Mains cables of different thickness must be sealed and gripped in one cable gland. The part is what the gland squeezes along its axis until it closes on the cable.

- Pocket: round, 25 mm diameter, flat seat
- Cables of 12 to 14 mm: they pass straight through this part
- Cables of 10 to 12 mm: a soft sleeve, 14.4 mm outside and 12 mm inside, is pressed into this part first
- Steel rings, 0.5 mm thick, lie at both ends for the thinner cables and are taken out for the thicker ones
- Pressing faces: 10 mm apart when tightened with the steel rings in; without them they can close to 8 mm
- Pull: 20 N per mm of cable diameter, so 280 N at most
- IP66
- Cabinet air from frost to 40 °C, salt
- 1,000 a year

One ring cannot suit the whole range well: round a 10 mm cable, a 14 mm bore would leave 2 mm to close. The sleeve halves that to 1 mm. This part therefore only has to serve 12 to 14 mm by itself.

It is a plain silicone ring, compression moulded, and stays soft in frost. The outside is 25 mm and fills the pocket, so squeezed rubber can only move inwards. The 14 mm bore lets the thickest cable through and holds the 14.4 mm sleeve by a slight press.

The length is 11.5 mm. Pressed to 10 mm, it is squeezed by 13%. Rubber keeps its volume, so to close on a bare 12 mm cable it must shorten to 11.5 x (25² - 14²)/(25² - 12²) = 10.3 mm. The gland can close to 8 mm, which leaves travel for grip. Whether that grip holds 280 N must be tested.

The part in FreeCAD (millimetres):

```python
"""Supply seal."""

import FreeCAD as App
import Part
from FreeCAD import Vector

SEAL_D, SEAL_BORE, SEAL_FROM, SQUEEZE = 25, 14, 47, 1.5  # for cables of 12 to 14 mm
REDUCER_T = 0.5
SUPPLY_SKID_T = 5
CAP_FROM = 44
CAP_L = 24
CAP_FLOOR = 5
SEAL_TO = CAP_FROM + CAP_L - CAP_FLOOR - SUPPLY_SKID_T
SEAL_L = SEAL_TO - SEAL_FROM - 2 * REDUCER_T + SQUEEZE
bore = SEAL_BORE
d = SEAL_D
length = SEAL_L

piece = Part.makeCylinder(d / 2, length).cut(Part.makeCylinder(bore / 2, length))

result = piece
Part.show(result)
```
